The nose of a wooden toy car needs a rounded cover, 106 mm wide, between an upright bulkhead and a windshield that leans back 8.5 degrees. Distances run rearward from the bulkhead's rear face, heights from the deck's top. The windshield's front face meets the deck at 122 mm; it has side slots 22 to 33 mm up its slope and an opening from 62 mm. Slots along the deck's sides lie at 13 to 23, 38 to 50 and 101 to 113 mm. The bulkhead, 46 mm high with 15 mm corners, sends up two tabs 3 mm thick, 7 to 25.5 mm from the midplane. A grille ends 6 mm ahead of the datum and wants a brow. Fenders 3 mm thick plug into the sides at 29 to 79 mm, 24.5 mm up. Wood bends no tighter than eight thicknesses inside. Yearly need: 1,000.

To follow the bulkhead's 15 mm corners, the shoulders are rounded to 13.5 mm. The bending limit then decides the sheet: 1.5 mm plywood, slit as below, may bend to 12 mm inside, which is exactly this shoulder, while 3 mm would need 24 mm.

The blank is laser-cut and bent at both shoulders. Each has twelve rows of slits, 32 mm long, and neighbouring rows overlap by 14 mm. The links between them twist, so the sheet itself hardly bends.

The top rises from 46 mm at the bulkhead to 56 mm at the windshield, below its opening. Three tabs a side enter the deck, and one a side enters the windshield. These last would catch on a standing windshield, so it is pushed onto them first, and the two drop in together, with a gap of 0.25 mm at both ends of the cover.

In front, a lip reaches 9 mm past the datum, 3 mm beyond the grille, and has slots for the bulkhead's tabs. The sides have slots for the fenders, and the top has three vents a side.

The model, in CadQuery:

```python
"""Hood.

The origin lies on the deck's top, at the bulkhead's rear face; y runs forward and z up.
BULKHEAD_Y, HOOD_TABS, FRONT_FENDER_TAB, SCREEN_Y and COWL_Y count forward from a point 255 mm behind that face.
"""

import math
import cadquery as cq

T = 3  # sheets sanded to +-0.1; slots are cut to the thickness measured on each batch
SKIN = 1.5
GRIP = 0.08  # a mortise is this much shorter than its tab
LEAD_IN = 0.6
SIDES = (-1, 1)
BODY_X = 53
BULKHEAD_Y = 255
BROW_TAB = (7, 25.5)
HOOD_H, HOOD_SLOPE = 45.7, 4.7  # its top at the bulkhead
SHOULDER_R = 13.5
FLAT_X = BODY_X - SHOULDER_R
BEND_L = math.pi / 2 * (SHOULDER_R - SKIN / 2)
HINGE_ROWS, HINGE_PITCH, HINGE_W, HINGE_TIP = 12, 1.8, 1.1, 0.4  # the outer rows lie where the bend begins and ends
HOOD_SLIT, HOOD_SLITS, HOOD_STEP = 32, 8, 18  # links 14 long, which twist by 0.8% of shear; the plywood bears 1.5%
HOOD_GAP = 0.25
HOOD_TABS, HOOD_PIN = [(142, 154), (205, 217), (232, 242)], (22, 33)
LIP = [(33, 0), (25, 9, 3)]  # along the slope from the bulkhead
BROW_BACK = -6.5  # the lip's outline begins here, within the top; a second 1.5 mm plate of this outline doubles it from below
VENTS, VENT_FIRST, VENT_PITCH = 3, -106, 10
VENT = [(8, -1.8, 0.5), (20.5, -1.8, 3), (32, -10.5, 0.4), (32, -6, 0.5), (21.5, 1.8, 5), (8, 1.8, 0.5)]
FRONT_FENDER_H = 24.5
FRONT_FENDER_TAB = (176, 226)
SCREEN_Y, SCREEN_LEAN = 129.8, 8.5  # foot of its rear face
COWL_Y = 98


def sin(degrees):
    return math.sin(math.radians(degrees))


def cos(degrees):
    return math.cos(math.radians(degrees))


def tan(degrees):
    return math.tan(math.radians(degrees))


def both(half):
    """The whole of a symmetric outline."""
    return [*half, *((-c[0], *c[1:]) for c in reversed(half) if c[0])]


def hands(corners):
    """An outline and its mirror image."""
    return [corners, [(-c[0], *c[1:]) for c in reversed(corners)]]


def outline(plane, *rings):
    """Polygons with rounded corners, drawn on a plane."""
    sketch = cq.Workplane(plane)
    for ring in rings:
        points, turns = [cq.Vector(c[0], c[1], 0) for c in ring], []
        for corner, before, here, after in zip(ring, points[-1:] + points, points, points[1:] + points[:1]):
            if len(corner) == 2:
                turns.append([here])
                continue
            back, on = (before - here).normalized(), (after - here).normalized()
            half, radius = back.getAngle(on) / 2, corner[2]
            reach = radius / math.tan(half)
            middle = (back + on).normalized() * (radius / math.sin(half) - radius)
            turns.append([here + back * reach, here + middle, here + on * reach])
        start = turns[-1][-1]
        sketch = sketch.moveTo(start.x, start.y)
        for turn in turns:
            sketch = sketch.lineTo(turn[0].x, turn[0].y)
            if len(turn) == 3:
                sketch = sketch.threePointArc((turn[1].x, turn[1].y), (turn[2].x, turn[2].y))
        sketch = sketch.close()
    return sketch


def panel(us, vs):
    return [(us[0], vs[0]), (us[1], vs[0]), (us[1], vs[1]), (us[0], vs[1])]


def layer(start, thick=T):
    return (start, start + thick)


def tight(span):
    return (span[0] + GRIP / 2, span[1] - GRIP / 2)


def tab_corners(span, root, length):
    tip, lead = root + length, math.copysign(LEAD_IN, length)
    return [(span[0], root), (span[0], tip - lead), (span[0] + LEAD_IN, tip), (span[1] - LEAD_IN, tip), (span[1], tip - lead), (span[1], root)]


def on_screen(up, ahead):
    """(y, h) of a point so far up the windshield and ahead of its rear face."""
    return (SCREEN_Y - up * sin(SCREEN_LEAN) + ahead * cos(SCREEN_LEAN), up * cos(SCREEN_LEAN) + ahead * sin(SCREEN_LEAN))


def row(middle, count, pitch):
    return [middle + (k - (count - 1) / 2) * pitch for k in range(count)]


def hinge_slits(middle, count, step):
    """The middles of one shoulder's slits, (way round the bend, place along it); neighbouring rows take every second place."""
    return [(s, along) for k, s in enumerate(row(BEND_L / 2, HINGE_ROWS, HINGE_PITCH)) for along in row(middle, count, step)[k % 2::2]]


def bent_section(depth):
    """Section of the hood, with its top at v = 0."""
    inner = BODY_X - SKIN
    return both([(inner, -SKIN, SHOULDER_R - SKIN), (inner, -depth), (BODY_X, -depth), (BODY_X, 0, SHOULDER_R)])


def hinge_slit(length):
    """Cutter for one slit along x, widest in its middle."""
    end, tip, half = length / 2, HINGE_TIP / 2, HINGE_W / 2
    return (
        cq.Workplane("XY")
        .workplane(offset=0.3)
        .moveTo(-end, -tip)
        .threePointArc((0, -half), (end, -tip))
        .lineTo(end, tip)
        .threePointArc((0, half), (-end, tip))
        .close()
        .extrude(-SKIN - 0.8)
        .val()
    )


def hinge_cutters(top, pattern, length):
    """One cutter for each slit of both shoulders, square to the skin under the plane top."""
    cutter = hinge_slit(length)
    cutters = []
    for s, middle in pattern:
        angle = 90 * min(max(s / BEND_L, 0), 1)
        x = FLAT_X + min(s, 0) + SHOULDER_R * sin(angle)
        z = -max(s - BEND_L, 0) - SHOULDER_R * (1 - cos(angle))
        for side in SIDES:
            place = cq.Plane((side * x, middle, z), (0, 1, 0), (side * sin(angle), 0, cos(angle)))
            cutters.append(cutter.moved(cq.Location(top) * cq.Location(place)))
    return cutters


HOOD_TOP = cq.Plane((0, 0, HOOD_H), (1, 0, 0), (0, sin(HOOD_SLOPE), cos(HOOD_SLOPE)))  # in the hood, whose origin lies under its front edge
HOOD_PATTERN = hinge_slits((on_screen(HOOD_H, T)[0] - BULKHEAD_Y) / 2, HOOD_SLITS, HOOD_STEP)
HOOD_BACK = T + HOOD_GAP  # its rear edge, ahead of the windshield's rear face
BROW_SLOT = (-0.05, T + 0.35)


def hood_side():
    """The hood seen from the side, (y, h): from the top of its rear edge down, along the deck and up its front edge."""
    pin = [on_screen(*c) for c in reversed(tab_corners(HOOD_PIN, HOOD_BACK, -HOOD_BACK))]
    heel = on_screen(-HOOD_BACK * tan(SCREEN_LEAN), HOOD_BACK)
    feet = [c for span in HOOD_TABS for c in tab_corners(span, 0, -T)]
    return [on_screen(2 * HOOD_H, HOOD_BACK), *pin, heel, *feet, (BULKHEAD_Y - HOOD_GAP, 0), (BULKHEAD_Y - HOOD_GAP, 2 * HOOD_H)]


def lip(back):
    return both([(LIP[0][0], back), *LIP])


def hood_openings():
    """The vents, and the slots for the bulkhead's tabs."""
    rings = hands(panel(BROW_TAB, BROW_SLOT))
    for k in range(VENTS):
        rings += hands([(x, y + VENT_FIRST + k * VENT_PITCH, r) for x, y, r in VENT])
    return rings


front = cq.Plane(HOOD_TOP.origin + HOOD_TOP.yDir * LIP[1][1], (1, 0, 0), HOOD_TOP.yDir * -1)
side_view = cq.Workplane("YZ").polyline([(y - BULKHEAD_Y, h) for y, h in hood_side()]).close()
fender_slot = panel(tight([y - BULKHEAD_Y for y in FRONT_FENDER_TAB]), layer(FRONT_FENDER_H))

hood = (
    outline(front, bent_section(2 * HOOD_H))
    .extrude(BULKHEAD_Y - COWL_Y)
    .intersect(side_view.extrude(BODY_X + 1, both=True))
    .union(outline(HOOD_TOP, lip(BROW_BACK)).extrude(-SKIN))
    .cut(outline(HOOD_TOP, *hood_openings()).extrude(-SKIN))
    .cut(cq.Workplane("YZ").polyline(fender_slot).close().extrude(BODY_X + 1, both=True))
    .cut(cq.Workplane("XY").newObject(hinge_cutters(HOOD_TOP, HOOD_PATTERN, HOOD_SLIT)))
)

result = hood
```
